Behind a robot's rear skirt sit a computer and a control board that give off some 15 W. We need the removable cover through which a technician reaches them. It should look like part of the skirt.

Heights are from the floor. The opening is 191.6 wide and 271.6 high with corners of radius 25.8, centred at 585 on the robot's middle line. The skirt is 3 mm thick and narrows upward: half its width and its depth behind centre are 218 and 211 at 380, 178 and 166 at 600, 147 and 132 at 760, in nearly elliptical sections. Ledges behind the opening's edges stop the cover from going inward. Two ABS tongues, 24 wide, 32 high and 2 thick, are bonded inside the cover 50 either side of the middle. They reach about 9 below its lower edge and hook behind the skirt; at the top the lock's cam catches behind a ledge.

A key lock with a 16 mm barrel, 14 across its two flats, goes through it at 700. A cloth coat hangs over the outside. Quantity: 150 a year.

To disappear in the skirt, the cover must have the same double curve and wall. I vacuum-form it in ABS to 3 mm over a tool with the skirt's shape, then rout the outline. At this quantity a forming tool is affordable and an injection mould isn't.

The outline is 190 x 270 with corners of radius 25, which leaves an even gap of 0.8 mm all round.

For cooling there are 54 holes of 6 mm, about 1,500 mm² in all. They lie in two fields, three rows low and three rows high, so that warm air can leave above while cooler air enters below. They stay within 63 mm of the middle, clear of the ledges at the sides.

The lock's hole is a double D, 16.8 across and 14.3 over the flats, so the barrel can't turn with the key. The cover is painted like the skirt.

The part in build123d (millimetres):

```python
"""Hatch."""

import math
from bisect import bisect
from functools import cache, partial
from itertools import accumulate
from build123d import *

FRONT, REAR = -1, 1
WALL = 3
RIDGE, RIDGE_FADE = 0.01, 0.2  # full sections rise a little toward the seam, which gives them draft
HEM_Z = 375
WAIST_Z = 905
NECK_R = 47
BODY = ((0, 269, 261, 261, 3, 2.4), (90, 264, 256, 256, 3, 2.4), (190, 252, 244, 244, 3, 2.4), (290, 235, 228, 228, 3, 2.4), (380, 218, 211, 211, 3, 2.4),
        (600, 178, 171, 166, 2.9, 2.3), (760, 147, 138, 132, 2.7, 2.3), (860, 128, 113, 111, 2.5, 2.4), (915, 120, 103, 103, 2.4, 2.4), (945, 120, 103, 103, 2.4, 2.4),
        (1010, 127, 117, 99, 2.7, 2.7), (1065, 133, 126, 98, 2.8, 2.8), (1110, 138, 112, 94, 2.7, 2.7), (1145, 143, 86, 80, 2.4, 2.4), (1166, 138, 64, 64, 2.2, 2.2),
        (1181, 106, 54, 54, 2.1, 2.1), (1192, 66, 49, 49, 2, 2), (1208, 49, NECK_R, NECK_R, 2, 2), (1230, NECK_R, NECK_R, NECK_R, 2, 2), (1290, NECK_R, NECK_R, NECK_R, 2, 2))
HATCH_Z = 585
HATCH_WIDE = 190
HATCH_HIGH = 270
HATCH_CORNER = 25
LOCK_Z = 700
LOCK_D = 16
LOCK_FLATS = 14
VENTS, VENT_D = [(x, z) for z in (495, 510, 525, 630, 645, 660) for x in range(-60, 61, 15)], 6


@cache
def slopes_of(rows):
    steps = [math.dist(a, b) for a, b in zip(rows, rows[1:])]
    rates = [[(v - u) / h for u, v in zip(a, b)] for a, b, h in zip(rows, rows[1:], steps)]
    middle = [[2 * p * q / (p + q) if p * q > 0 else 0 for p, q in zip(a, b)] for a, b in zip(rates, rates[1:])]
    return [0, *accumulate(steps)], [rates[0], *middle, rates[-1]]


def row_at(rows, share):
    """The row at that share of the way, on curves that pass through the given rows and never overshoot them."""
    run, slopes = slopes_of(rows)
    k = min(max(bisect(run, share * run[-1]) - 1, 0), len(rows) - 2)
    h = run[k + 1] - run[k]
    t = (share * run[-1] - run[k]) / h
    return [(1 + 2 * t) * (1 - t) ** 2 * a + t * (1 - t) ** 2 * h * p + t * t * (3 - 2 * t) * b + t * t * (t - 1) * h * q for a, b, p, q in zip(rows[k], rows[k + 1], slopes[k], slopes[k + 1])]


def share_at(rows, z):
    low, high = 0, 1
    for _ in range(30):
        middle = (low + high) / 2
        low, high = (middle, high) if row_at(rows, middle)[0] < z else (low, middle)
    return low


def oval(angle, fullness):
    """A point of the unit section; the angle runs from the front toward the left hand."""
    u, v = math.sin(math.radians(angle)), -math.cos(math.radians(angle))
    r = (abs(u) ** fullness + abs(v) ** fullness) ** (-1 / fullness)
    return u * r, v * r


def on_body(share, angle, half=None):
    """A half that is named runs on smoothly past the seam."""
    z, wide, front, back, *fullness = row_at(BODY, share)
    u, v = oval(angle, fullness[math.cos(math.radians(angle)) < 0])
    ridge = RIDGE * (fullness[0] - 2) * (1 - math.tanh((half * v if half else abs(v)) / RIDGE_FADE))
    return Vector(wide * u * (1 + ridge), (back if v > 0 else front) * v, z)


ON_HALF = {half: partial(on_body, half=half) for half in (FRONT, REAR)}


def normal_of(form, share, angle):
    return (form(share, angle + 0.5) - form(share, angle - 0.5)).cross(form(share + 1e-3, angle) - form(share - 1e-3, angle)).normalized()


@cache
def skin(form, inset, facing, rings, spokes, start=0, end=1, span=220):
    """The solid whose face lies that far inside the form, lofted through sections that span so many degrees about the way it faces."""
    sections, angles = [], [facing + span * (k / spokes - 0.5) for k in range(spokes + (span < 360))]
    for i in range(rings):
        share = start + (end - start) * i / (rings - 1)
        points = [form(share, a) - normal_of(form, share, a) * inset for a in angles]
        if i in (0, rings - 1):  # the end sections are flat
            way, middle = (form(share, 90) - form(share, 270)).cross(form(share, 180) - form(share, 0)).normalized(), sum(points, Vector()) / len(points)
            points = [p - way * (p - middle).dot(way) for p in points]
        line = Edge.make_spline(points, periodic=span == 360, parameters=list(range(spokes + 1)))
        sections.append(Wire([line] if span == 360 else [line, Edge.make_line(points[-1], points[0])]))
    return Solid.make_loft(sections)


def skirt_body(inset, half):
    return skin(ON_HALF[half], inset, 90 + 90 * half, 36, 26, share_at(BODY, HEM_Z - 30), share_at(BODY, WAIST_Z + 30))


def pierce(spots, diameter):
    """Round holes in the open sketch."""
    with Locations(*spots):
        Circle(diameter / 2, mode=Mode.SUBTRACT)


def hatch_outline(grow=0):
    with BuildSketch() as outline:
        with Locations((0, HATCH_Z)):
            RectangleRounded(HATCH_WIDE + 2 * grow, HATCH_HIGH + 2 * grow, HATCH_CORNER + grow)
    return outline.sketch


def lock_hole():
    """A double D, whose flats hold the barrel against the key."""
    with BuildSketch() as outline:
        with Locations((0, LOCK_Z - 0.3)):
            Circle(LOCK_D / 2 + 0.4)
            Rectangle(LOCK_FLATS + 0.3, 2 * LOCK_D, mode=Mode.INTERSECT)
        fillet(outline.vertices(), 3.2)
    return outline.sketch


with BuildPart() as hatch:
    add(skirt_body(0, REAR))
    with BuildSketch(Plane.XZ):
        add(hatch_outline())
        add(lock_hole(), mode=Mode.SUBTRACT)
        pierce(VENTS, VENT_D)
    extrude(amount=-300, mode=Mode.INTERSECT)
    add(skirt_body(WALL, REAR), mode=Mode.SUBTRACT)

result = hatch.part
```
